Ten million a year are needed of this terminal, which joins a transformer's wire to a circuit board. Its lower end stands on the floor of a blind hole in a phenolic moulding, 3 mm deep and 0.79 mm across, though some holes come out at 0.87 mm; the board's near face is 6.3 mm above that floor, and the board is 1.6 mm thick with holes of 1.1 to 1.3 mm, beyond which at least 1.5 mm must show for soldering. A lead is wrapped round it and dip-soldered, it carries 2 A at 100 kHz, and it must not come out under a 10 N pull.

Copper-clad steel wire of 0.8 mm resists bending while the lead is wrapped, and leaves 0.3 mm of play in the smallest board hole. It comes ready tinned for soldering, and one pass cuts, points and knurls it, which suits ten million a year.

The length is 10.5 mm: 6.3 to the board, 1.6 through it and 2.6 to solder.

Plain wire would drop out of a 0.87 mm hole. Four ridges, 0.94 mm over their crests, overlap even that hole by 0.07 mm and cut their own grooves in a tight one. They run from 0.5 to 2.5 mm above the lower end, so the plain tip enters first and the whole knurl ends up inside the hole. Chamfers of 0.1 mm at both ends lead the pin into the moulding and the board. The 10 N grip still needs a pull test, as it depends on how the phenolic shaves.

The part in CadQuery (millimetres):

```python
"""Pin."""

import cadquery as cq

PIN_D, PIN_FREE, PIN_CHAMFER = 0.8, 7.5, 0.1  # the wire's diameter is over its tin
PIN_GRIP = 3
KNURL_D, KNURL_L, KNURL_RIDGES = 0.94, 2, 4  # the ridges cut their own grooves and grip a wide hole too
PIN_L = PIN_GRIP + PIN_FREE

knurl = (
    cq.Workplane("XY", origin=(0, 0, PIN_GRIP / 2))
    .transformed(rotate=(0, 0, 45))
    .polygon(KNURL_RIDGES, KNURL_D)
    .extrude(KNURL_L / 2, both=True)
)

pin = (
    cq.Workplane("XY")
    .circle(PIN_D / 2)
    .extrude(PIN_L)
    .edges("%CIRCLE")
    .chamfer(PIN_CHAMFER)
    .union(knurl)
)

result = pin
```
